- Two of these carry the rubber buffers from which a drone's camera gimbal hangs, one in front and one behind.
- Datum: the gimbal's upright axis, x across, y toward this piece, in mm.
- Two rails run along y at x ±50. Under each, a collar with a flat foot, 8 long, sits at y 64. Its two M3 bolts come from above, 20 apart across the rail.
- Buffers stand on top at (±65, 50), each on a 2 mm washer. They are 15 across, with M4 threads 4.5 deep.
- The gimbal's head, 100 across, hangs just below and sways on the rubber.
- A 3 g landing puts about 27 N on each buffer.
- Outdoor use, with vibration; 100 a year.

A flat bar with an ear at each end does this job: 4 mm 6061, cut by laser, tumbled and anodised. It ties both rails together and reaches past them to the buffers.

The thickness follows from the screws. The collars' M3 bolts thread straight into the bar, and 4 mm gives them eight turns without nuts underneath. An M4 × 10 screw from below passes bar and washer and leaves 4 mm in the buffer's 4.5 mm thread.

Between the rails the bar is only 8 mm wide, like the collars' feet, and leaves 2.5 mm on each side of a tapped hole. Its inner edge at y 60 stays 10 mm outside the swaying head. The ears are broadest at the collars, because each 27 N load stands 14 mm off the line of bolts, and taper to pads 11 mm wide at the buffers.

The model, in build123d:

```python
"""Damper plate. A bar across under both rails, with an ear for a buffer at each end."""

from build123d import *

M4_CLEAR = 4.5
RAIL_X = 50
RAIL_CLIP_Y = 64
RAIL_CLIP_W = 8
RAIL_CLIP_BOLTS = 20
BUFFER_X = 65
BUFFER_Y = 50
DAMPER_T = 4
GIMBAL_PAD_D = 11
BUFFERS = [(x * BUFFER_X, y * BUFFER_Y) for x in (-1, 1) for y in (-1, 1)]
RAIL_CLIPS = [(x * RAIL_X, y * RAIL_CLIP_Y) for x in (-1, 1) for y in (-1, 1)]
RAIL_CLIP_HOLES = [(x + side * RAIL_CLIP_BOLTS / 2, y) for x, y in RAIL_CLIPS for side in (-1, 1)]

outer, inner = RAIL_X + RAIL_CLIP_BOLTS / 2, RAIL_X - RAIL_CLIP_BOLTS / 2
front, back, pad = RAIL_CLIP_Y - RAIL_CLIP_W / 2, RAIL_CLIP_Y + RAIL_CLIP_W / 2, GIMBAL_PAD_D / 2
with BuildPart() as plate:
    with BuildSketch() as outline:
        with BuildLine():
            Polyline((0, back), (outer + 3, back), (BUFFER_X + pad, BUFFER_Y + pad), (BUFFER_X + pad, BUFFER_Y - pad), (BUFFER_X - pad, BUFFER_Y - pad), (inner, front), (0, front))
            mirror(about=Plane.YZ)
        make_face()
        fillet([v for v in outline.vertices() if abs(v.X) > 1], 4)
    extrude(amount=DAMPER_T)
    with Locations([(x, y) for x, y in BUFFERS if y > 0]):
        Hole(M4_CLEAR / 2)
    with Locations([(x, y) for x, y in RAIL_CLIP_HOLES if y > 0]):
        Hole(1.5)

result = plate.part
```
